Above the upper bearing of a vacuum pump's spindle, a wave spring 40 to 46.5 mm across pushes down with 200 N at 3 mm height, and it needs something to push against. Design the piece between the spring and the oil cover's ceiling, 17 mm above the bearing; it stands in a 47.3 mm housing bore that ends 8 mm above the bearing, round a 38 mm lock nut turning at 13,500 rpm. Two 2 mm oil jets spin with the shaft 12 mm above the bearing: roughly a quarter of their oil should drop to this bearing, and the rest must fly on to the cover. The place is in fore-vacuum, and 200 pieces are needed a year.

This piece carries the spring's force and also divides the oil. It is a ring 14 mm high, which fills the space between the spring and the ceiling. Its 47 mm outside slides into the housing, and its 42 mm bore clears the spinning nut by 2 mm.

Two crossed slots, 24 mm wide, cut the upper 8 mm into four posts. The slots start 1 mm above the housing's rim, so the jets pass through them to the cover. Each post's inner face spans about 20 degrees, so the four catch 4 × 20/360, or 22%, of the circle. That oil runs down inside the ring to the bearing.

The posts have about 96 mm² of section between them, so 200 N loads them with only 2 MPa.

The ring is turned from 304, which needs no coating here. The slots are milled straight across, and tumbling takes off the burrs.

CAD program (CadQuery, mm):

```python
"""Thrust sleeve. It stands between the spring and the cover. Its four posts catch a quarter of the jets' oil for the upper bearing.
z = 0 is its underside, which rests on the spring, 3 mm above the bearing."""

import cadquery as cq

BEARING_D = 47
SLEEVE_BORE, SLEEVE_H, SLEEVE_SLOT, SLEEVE_POST_H = 42, 14, 24, 8


slot = (
    cq.Workplane("XY")
    .workplane(offset=SLEEVE_H - SLEEVE_POST_H)
    .rect(2 * BEARING_D, SLEEVE_SLOT)
    .extrude(2 * SLEEVE_POST_H)
)

sleeve = (
    cq.Workplane("XY")
    .circle(BEARING_D / 2)
    .circle(SLEEVE_BORE / 2)
    .extrude(SLEEVE_H)
    .cut(slot)
    .cut(slot.rotate((0, 0, 0), (0, 0, 1), 90))
)

result = sleeve
```
